A small block is wanted for the bilge of an underwater vehicle: 0.2 kg of ballast, as low as possible, which also carries a leak probe. The hull tube has a bore of 139 mm. Measured down from its axis, the underside of the battery tray is at 38.5 mm, with two 4.5 mm holes 24 mm apart across the hull. The tray is 1.5 mm thick. The probe is a plate of 22 × 13 mm with one M3 screw, and its electrodes reach 5 mm below the face that it is screwed to. They should end about 1 mm above the tube's lowest line. The tray slides in and out with everything on it, so keep the block 2 mm off the bore. Hoisting jerks it with 6 N. It may stand in salt water after a leak. 30 a year.

The probe fixes the height. Its electrodes should end 68.5 mm below the axis, so its seat lies at 63.5 mm, and the block is 25 mm high. At 40 mm width the lower corners are √(20² + 63.5²) = 66.6 mm from the axis, 2.9 mm off the bore. A length of 24 mm then gives 24 cm³ × 8.5 g/cm³ = 0.20 kg in brass. Steel would rust in the bilge, and lead holds threads badly.

The block is sawn from bar, drilled and tapped. Two M4 threads in the top, 10 mm deep, take screws from inside the tray. One M3 thread in the bottom, 8.5 mm deep, takes the probe. It lies 5.5 mm off the middle, towards one long edge.

The part in FreeCAD (millimetres):

```python
"""Trim weight, drawn about its own middle, which lies 51 mm below the hull's axis; x runs across the hull, y along it and z up."""

import FreeCAD as App
import Part
from FreeCAD import Vector

PITCH = {2: 0.4, 2.5: 0.45, 3: 0.5, 4: 0.7, 5: 0.8, 6: 1, 11.11: 1.27}
SIDES = (-1, 1)


def radial(y, angle, r):
    """A place at distance r from the y axis through the block's middle, with z pointing outward; angle 180 is down."""
    turn = App.Placement(Vector(0, y, 0), App.Rotation(Vector(0, 1, 0), angle))
    return turn * App.Placement(Vector(0, 0, r), App.Rotation())


WEIGHT_W = 40
WEIGHT_H = 25
WEIGHT_L = 24
WEIGHT_SCREW_X = 12
BILGE_PROBE_AT = WEIGHT_L / 2 - 6.5
# place, d, depth, thread: its depth
WEIGHT_HOLES = [
    *[(App.Placement(Vector(s * WEIGHT_SCREW_X, 0, WEIGHT_H / 2), App.Rotation()), 4, 12, 10) for s in SIDES],
    (radial(BILGE_PROBE_AT, 180, WEIGHT_H / 2), 3, 10, 8.5),
]


def drill(shape, holes):
    """Tapped holes, each with the drill's point."""
    for place, d, depth, thread in holes:
        r = d / 2
        core = r - PITCH[d] / 2
        points = [(0, 0), (r, 0), (r, -thread), (core, -thread), (core, -depth), (0, -depth - 0.6 * core), (0, 0)]
        section = Part.Face(Part.makePolygon([Vector(x, 0, z) for x, z in points]))
        hole = section.revolve(Vector(0, 0, 0), Vector(0, 0, 1), 360)
        shape = shape.cut(hole.transformed(place.toMatrix()))
    return shape


part = Part.makeBox(WEIGHT_W, WEIGHT_L, WEIGHT_H, Vector(-WEIGHT_W / 2, -WEIGHT_L / 2, -WEIGHT_H / 2))
part = drill(part, WEIGHT_HOLES)

result = part
Part.show(result)
```
